- Closes the top of an electronics cabinet on a transport robot, beside the lane where cartons pass, and carries a signal lamp.
- Datum: the cabinet's open rear, where it stands against a deck wall, and its middle plane.
- Cabinet: 2 mm aluminium sheet, 199 mm deep and 524 mm wide outside, front corners R42. The lid is fixed to its upper edge for good.
- Deck wall: 3 mm thick, just behind the datum, its top level with the cabinet's. The lid must cover it without reaching into the lane.
- Lamp: 0.25 kg, 386 mm tall, on a 36 mm foot with a 22 mm threaded barrel and nut; 112 mm ahead of the datum and 183 mm to the right.
- Hands and cartons brush its edges; white; indoors.
- 100 a year.

The lid is a flat plate with one softened edge. It is laser-cut from 5052, the alloy that welds to the cabinet's sheet, and a router then rounds the upper edge.

It is 4 mm thick. That allows a 3 mm rounding for hands and cartons, and still leaves 1 mm of straight edge above the joint. It also gives the tall lamp a firmer seat than the cabinet's 2 mm sheet would.

The outline equals the cabinet's outside, R42 corners included, so a fillet weld can run in the inner corner and leave no bead to grind. At the rear the lid reaches 3 mm past the cabinet. It covers the deck wall's top edge and ends flush with the lane. The lamp's barrel passes a 22.3 mm hole. Lid and cabinet are powder-coated white together after welding.

CAD program (CadQuery, mm):

```python
"""Cabinet lid."""

import cadquery as cq

BUTTON_HOLE = 22.3
LANE_X, LANE = -322, 410
MODULE_HALF = 260
WALL_T = 3
PANEL_T = 2
LID_T = 4
LID_R = 3
CABINET_FRONT = 290
CABINET_R = 42
LAMP_AT = (203, -183)
LANE_FRONT = LANE_X + LANE


def lid(depth, half, r):
    return (
        cq.Workplane("XY", origin=(-WALL_T, 0, 0))
        .box(depth + WALL_T, 2 * half, LID_T, centered=(False, True, False))
        .edges("|Z and >X")
        .fillet(r)
        .edges("|Z and <X")
        .fillet(LID_R + 1)
    )


CABINET_X, CABINET_HALF = LANE_FRONT + WALL_T, MODULE_HALF + PANEL_T

result = (
    lid(CABINET_FRONT - CABINET_X, CABINET_HALF, CABINET_R)
    .faces(">Z")
    .edges()
    .fillet(LID_R)
    .faces(">Z")
    .workplane(origin=(LAMP_AT[0] - CABINET_X, LAMP_AT[1], LID_T))
    .hole(BUTTON_HOLE)
)
```
